- The core of a rubber end stop on a robot joint. A urethane sleeve is glued round it and meets a fixed lug if the joint overruns.
- Datum: the mouth of a 20 mm bore, 23 mm deep, with an M8 thread below its floor.
- Sleeve: 20 mm inside, 28 mm outside, 17 mm high, standing on the mouth.
- The lug touches the sleeve from 4 to 17 mm above the mouth; on J3, where the push is only 9 kN, from 10.5 to 17 mm. Nothing hard may stand above 17 mm.
- On J2 the rim of the shoulder housing lies 4 mm beyond the sleeve's end. It reaches 132 mm from the joint's axis, and the sleeve starts at 128 mm.
- Worst push with the motor at peak torque: 2,695 N·m at 142 mm radius, or 19 kN sideways.
- Must come out with a hex key when the rubber is worn.
- 3,200 a year, four to a robot.

With 19 kN acting 10.5 mm above the mouth, the pin bends by 200 N·m. A thread alone would have to take that in its root, so the pin itself fills the bore: 19.96 mm across and 23 mm deep. The screw then only holds it in.

At the mouth the section is 19.96 mm with a 9 mm hole, or 748 mm³. The stress is 200,000/748 = 267 MPa, and a hit at speed gives more, so the steel is 42CrMo4. It is turned from bar, drilled and blackened.

The pin stands 17 mm proud, level with the sleeve. A 14 mm counterbore, 9 mm deep, takes the M8 cap head, whose top ends 1 mm below the rim, so the lug's side never meets a screw. Chamfers of 0.5 mm at both ends lead it into the bore and the sleeve.

On J2 the pin must slide 23 mm to leave its bore. Against a round rim the sleeve would stop after 4 mm, as the rim overlaps it by 4 to 5 mm, and the upper arm would have to come off. So the housing's designer is asked for one flat on the rim, 127 mm from the J2 axis and 22 mm back from the rim's face. It clears the sleeve by 1 mm, gives it 4 + 22 = 26 mm to slide, and leaves 8 mm of wall. It lies halfway between the housing's top and front, clear of the lifting eye. The arm brings one J2 pin to it at 21 degrees forward of upright and the other at 69. There a hex key takes out the screw, and the pin is drawn out by its sleeve. The rim is still round, though, and until it has the flat, the J2 pins do not come out with a hex key alone.

CAD program (CadQuery, mm):

```python
"""Buffer pin."""

import cadquery as cq

PLAY = 0.04  # off the diameter of a spigot
CLEARANCE = {3: 3.4, 4: 4.5, 5: 5.5, 6: 6.6, 8: 9, 10: 11, 12: 13.5}

BUFFER_HIGH = 17
BUFFER_PIN_D = 20
BUFFER_SUNK = 23
BUFFER_SEAT = 8

result = (
    cq.Workplane("XY", origin=(0, 0, -BUFFER_SUNK))
    .circle((BUFFER_PIN_D - PLAY) / 2)
    .extrude(BUFFER_SUNK + BUFFER_HIGH)
    .faces("|Z")
    .edges()
    .chamfer(0.5)
    .faces(">Z")
    .workplane(origin=(0, 0, BUFFER_HIGH))
    .cboreHole(CLEARANCE[8], 2 * 7, BUFFER_HIGH - BUFFER_SEAT)
)
```
